A small robot car hangs its two gearboxes under a flat deck. This part holds one side of a gearbox against the deck; each gearbox has one on either side.

Heights count from the gearbox's middle line, up being away from the deck.
- The gearbox side is flat and 22.5 mm high. Two M3 screws cross it at +8.75 and -8.75 mm.
- The deck's near face lies at -11.25 mm and its far face at -14.25 mm. Its opening for this part is 11.3 x 2.8 mm; on the gearbox's outer side it is a notch, open at the deck's edge.
- The deck sheet's thickness varies by a few tenths.
- On the outer side, the part and a 2.4 mm screw head share 5.6 mm with the turning wheel.
- Each screw clamps with 170 N. The wheel's load pulls the part away from the deck with about 3 N, and shipping jolts add to that.
- Indoor use; 80,000 a year.

The part is flat and has to pass through the deck and pull against its far face. A T-shaped plate does that without a bend, so it is laser-cut from 2.5 mm acrylic.

The stem is 11 mm wide, which leaves 0.3 mm of play in the opening both ways. The head is 15 x 4 mm and overlaps the opening by about 1.85 mm at each end.

Each screw gets an upright slot, 3.4 mm wide and 4.2 mm long, which gives 0.6 mm each way. A round 3.4 mm hole for the far screw would hold the gearbox down by itself, but it leaves an M3 screw only 0.2 mm each way, whatever the near slot allows. On a deck 0.3 mm too thin the head would stop 0.1 mm short of the far face, and on one 0.3 mm too thick the far screw would be 0.1 mm out of line and jam. With two slots the head is drawn against the deck before the screws are tightened, and their grip of about 2 x 170 x 0.2 = 68 N holds against the 3 N pull and leaves 65 N for shipping jolts. 

The plate runs 4.5 mm past the far screw's centre, so 4.5 - 2.1 = 2.4 mm of acrylic remains beyond the slot. Beside the slot, 2 x 3.8 x 2.5 = 19 mm² carries the 3 N pull, under 0.2 MPa. The outer corners are rounded to 2 mm.

The model, in build123d:

```python
"""Motor tab. The origin lies on the gearbox's middle line; the head bears on the deck's far face."""

from build123d import *

M3_HOLE = 3.4
DECK_T = 3
TAB_W, TAB_T, TAB_END, TAB_R = 11, 2.5, 4.5, 2
TAB_HEAD = (15, 4)
TAB_SLOT_L = 4.2  # for both screws, as the deck's thickness varies; their grip holds the gearbox down
CASE_H = 22.5
MOUNT_PITCH = 17.5
DECK_Z = -CASE_H / 2  # the face that the gearboxes lie on
DECK_BACK_Z = DECK_Z - DECK_T

top = MOUNT_PITCH / 2 + TAB_END
with BuildPart() as tab:
    with BuildSketch() as outline:
        with Locations((0, DECK_BACK_Z)):
            Rectangle(TAB_W, top - DECK_BACK_Z, align=(Align.CENTER, Align.MIN))
            Rectangle(*TAB_HEAD, align=(Align.CENTER, Align.MAX))
        corners = outline.vertices().group_by(Axis.Y)
        fillet(corners[0] + corners[-1], TAB_R)
        with Locations((0, MOUNT_PITCH / 2), (0, -MOUNT_PITCH / 2)):
            SlotOverall(TAB_SLOT_L, M3_HOLE, rotation=90, mode=Mode.SUBTRACT)
    extrude(amount=TAB_T / 2, both=True)

result = tab.part
```
